Two live copper bars hang under the deck of a spraying drone and carry 300 A at 66.6 V. They need a cover that keeps out water and fingers. Heights are below the deck's underside, positions from the middle between the bars.
- The bars together are 66 mm wide and 60 mm long. Lugs reach 41.5 mm to each end; screw heads reach 25 mm down.
- Four leads of 7 mm leave at each end, 20.4 mm down, through a split rubber seal for an opening of 62 x 24.5 mm in a 2 mm wall.
- A foam gasket, 3 mm thick, lies against the deck and should be squeezed to 2 mm.
- The deck has two M4 threads, right through it, on the centre line, 36 mm to each end.
- It must come off from below for service.
- IP67, vibration, pesticide. 500 a year.

The cover must insulate, so it is plastic: ASA, which stands sun and weather, injection-moulded as a drafted cup. It measures 73 x 94 mm outside and is 29 mm deep, with a 2 mm wall. The lowest screw heads keep 4 mm to its floor.

Each end has a notch, open at the rim, for the rubber seal. The leads are laid in from above, so nothing has to be threaded through when the cover comes off. The notches are drafted by 1 degree, and the mould closes them off without slides.

Two hollow posts take the M4 screws from below. They stand 2 mm above the rim and meet the deck, so the gasket is squeezed from 3 to 2 mm and no further, as long as the screws don't crush them. A post's end has 32 mm² of ASA, which yields at about 45 MPa or 1.5 kN; an M4 screw turned with its usual 3 N m pulls with about 3.7 kN. These screws therefore get 0.5 N m, which gives 0.6 kN and 19 MPa. The posts stand between the lugs of the two bars, about 3 mm from them.

With plain screw heads the cover would miss IP67: the posts' bores leave 0.2 mm or more round the screws, and water could pass under the heads, up the bores and between post and deck to the live bars. An M4 sealing washer with a bonded rubber ring, 1 mm thick, therefore goes under each head. An M4 x 35 screw then still reaches 3 mm into the deck, which is enough for 0.6 kN. Water that lies on the deck can also run down its open threads to the same gap, so the screws go in with neutral silicone sealant on their threads, fresh each time the cover has been off.

CAD program (CadQuery, mm):

```python
"""Terminal cover."""

import math

import cadquery as cq

BOTH = (1, -1)
FOAM_FITTED = 2
TRAY_SIZE, TRAY_WALL, TRAY_R = (73, 94, 29), 2, 5
TRAY_NOTCH = (62, 24.5)
TRAY_SCREWS = [(0, s * 36) for s in BOTH]


def cup(size):
    """A drafted cover with its rim on z = 0."""
    long, wide, deep = size

    def block(inset):
        outline = (
            cq.Sketch()
            .rect(long - 2 * inset, wide - 2 * inset)
            .vertices()
            .fillet(TRAY_R - inset)
        )
        return cq.Workplane("XY").placeSketch(outline).extrude(deep - inset, taper=1)

    return block(0).cut(block(TRAY_WALL)).rotate((0, 0, 0), (1, 0, 0), 180)


def make_terminal_cover():
    """Seals the bus bars against the deck; its two posts limit the gasket's squeeze, and the leads leave through a seal in each end. The rim is at z = 0, 2 below the deck's underside."""
    long, wide, deep = TRAY_SIZE
    notch_wide, notch_deep = TRAY_NOTCH
    half_rim = notch_wide / 2
    half = half_rim - notch_deep * math.tan(math.radians(1))
    notch = (
        cq.Workplane("XZ")
        .polyline([(-half, -notch_deep), (half, -notch_deep), (half_rim, 0), (-half_rim, 0)])
        .close()
        .extrude(wide, both=True)
    )

    post = cq.Solid.makeCone(4.6, 4.1, deep + FOAM_FITTED - 1, cq.Vector(0, 0, 1 - deep))
    bore = cq.Solid.makeCone(2.2, 2.55, deep + FOAM_FITTED, cq.Vector(0, 0, -deep))  # a sealing washer under the screw's head closes it
    screws = cq.Workplane("XY").pushPoints(TRAY_SCREWS)

    return (
        cup(TRAY_SIZE)
        .cut(notch)
        .union(screws.eachpoint(post))
        .cut(screws.eachpoint(bore))
    )


result = make_terminal_cover()
```
